- Cushions the shoulder of a welding robot when its arm overruns; one at each end of travel, so 800 a year.
- Sits on a steel stop block that is 36 mm wide and stands 25 mm above the turret. Its upright edges are rounded by 4.5 mm, so its free face is flat over 27 mm.
- The block has two M4 threads, 20 mm apart and 12 mm below its top edge, 7 mm deep.
- The arm's flat lug arrives square to the block. It must be met when it is 25 mm from the block's face. The lug starts 4 mm above the turret.
- Push at the drive's peak: 18 kN.
- Worst blow: 300 J, once, with at most 50 kN passed on. The buffer may then be replaced.
- Grease, dust and spatter.

Stopping 300 J without passing on more than 50 kN needs travel, so the whole 25 mm gap is filled with polyurethane of 95 Shore A. The block is 36 × 24 mm, as wide as the stop; its outer 4.5 mm on each side lie over the stop's rounded edges. The lug covers 21 mm of its height. Less the screw holes that is 625 mm², which the drive's 18 kN presses at 29 MPa. If the strips over the rounded edges carried nothing, the 27 mm between them would bear 40 MPa.

Two M4 button screws hold it, with their heads sunk 22 mm deep. That leaves 3 mm of rubber under each head. The buffer can be crushed by almost 20 mm before the lug reaches steel, against an expected two thirds of its thickness, about 17 mm, in the worst blow.

At 800 a year a plain block is milled from plate; a mould would save little.

The part in FreeCAD (millimetres):

```python
"""J2 (shoulder) buffer. z = 0 lies on the stop block's face, and z looks toward the lug. The height above the turret runs along y, with the screws at y = 0."""

import FreeCAD as App
import Part
from FreeCAD import Vector

CLEARANCE = {3: 3.4, 4: 4.5, 5: 5.5, 6: 6.6, 8: 9, 10: 11, 12: 13.5}

J2_BUFFER_T = 25
J2_BUFFER = (-18, 18, -12, 12, 3)  # x from, x to, y from, y to, corner radius
J2_BUFFER_SPOTS = [(-10, 0), (10, 0)]
BUFFER_GRIP = 3

x0, x1, y0, y1, r = J2_BUFFER
part = Part.makeBox(x1 - x0, y1 - y0, J2_BUFFER_T, Vector(x0, y0, 0))
corners = [e for e in part.Edges if e.BoundBox.ZLength > J2_BUFFER_T / 2]
part = part.makeFillet(r, corners)

# screws, with their heads sunk from the top
screws = []
for x, y in J2_BUFFER_SPOTS:
    shank = Part.makeCylinder(CLEARANCE[4] / 2, J2_BUFFER_T, Vector(x, y, 0))
    head = Part.makeCylinder(9 / 2, J2_BUFFER_T - BUFFER_GRIP, Vector(x, y, BUFFER_GRIP))
    screws.append(shank.fuse(head))
part = part.cut(screws)

result = part.removeSplitter()
Part.show(result)
```
